- Takes up the end play of a worm shaft in a camera head, and carries the worm's thrust.
- Datum: the mouth of the bore in the aluminium worm block, depth inward.
- The bore has an M24×1.5 thread to 7.5 mm, is 22.5 mm wide to 10.5, and is then a 22 mm bearing seat.
- The outer face of a 608 bearing (8 × 22 × 7) lies at a depth of 11. Its inner ring, 12.5 mm across, turns with the worm and must not be touched.
- An M24×1.5 lock nut, 4 mm high, seats on the mouth.
- Thrust: 480 N at most, when the axis gives its peak of 18 N m.
- It is set by hand at assembly and again in service, then stays still. Greased, inside a sealed housing.
- 300 a year.

Setting end play means turning this piece in small steps against a bearing, so it is a threaded plug. Brass C360 runs smoothly in an aluminium thread and turns quickly from bar.

The nose is 21.8 mm across and 4 mm long, so it passes the thread and enters the bearing's seat. Its face is hollowed 2 mm deep to a diameter of 19. Only a narrow rim then bears on the outer ring, well clear of the inner one. The rim has 90 mm², so 480 N presses with 5.3 MPa.

The plug is 15 mm long: 11 reach the bearing, and 4 stand out for the lock nut. About 6 mm of full thread engages the block. An 8 mm hexagon runs right through, so a key can hold the setting while the nut is tightened.

CAD program (CadQuery, mm):

```python
"""Thrust plug. z = 0 is the rim's face on the bearing, and z runs outward; the mouth of the block's bore lies at z = 11."""

import math
import cadquery as cq

WORM_BEARING = (8, 22, 7)
THRUST_D = 24
THRUST_L = 15
THRUST_NOSE = 4
THRUST_KEY = 8
THRUST_BORE = 19


def thrust_plug_profile():
    """Its rim bears on the outer ring alone. It is run in until the worm has no end play, and locked by its nut."""
    nose, crest, hole = WORM_BEARING[1] / 2 - 0.1, THRUST_D / 2, THRUST_KEY / 2
    return [(THRUST_BORE / 2, 0), (nose, 0), (nose, THRUST_NOSE), (crest, THRUST_NOSE + crest - nose), (crest, THRUST_L), (hole, THRUST_L), (hole, 2), (THRUST_BORE / 2, 2)]


def make_thrust_plug():
    plug = cq.Workplane("XZ").polyline(thrust_plug_profile()).close().revolve(360, (0, 0, 0), (0, 1, 0))
    return plug.cut(hexagon(THRUST_KEY + 0.1, 0, THRUST_L))


def hexagon(flats, start, end):
    return cq.Workplane("XY").workplane(offset=start).polygon(6, flats / math.cos(math.pi / 6)).extrude(end - start)


result = make_thrust_plug()
```
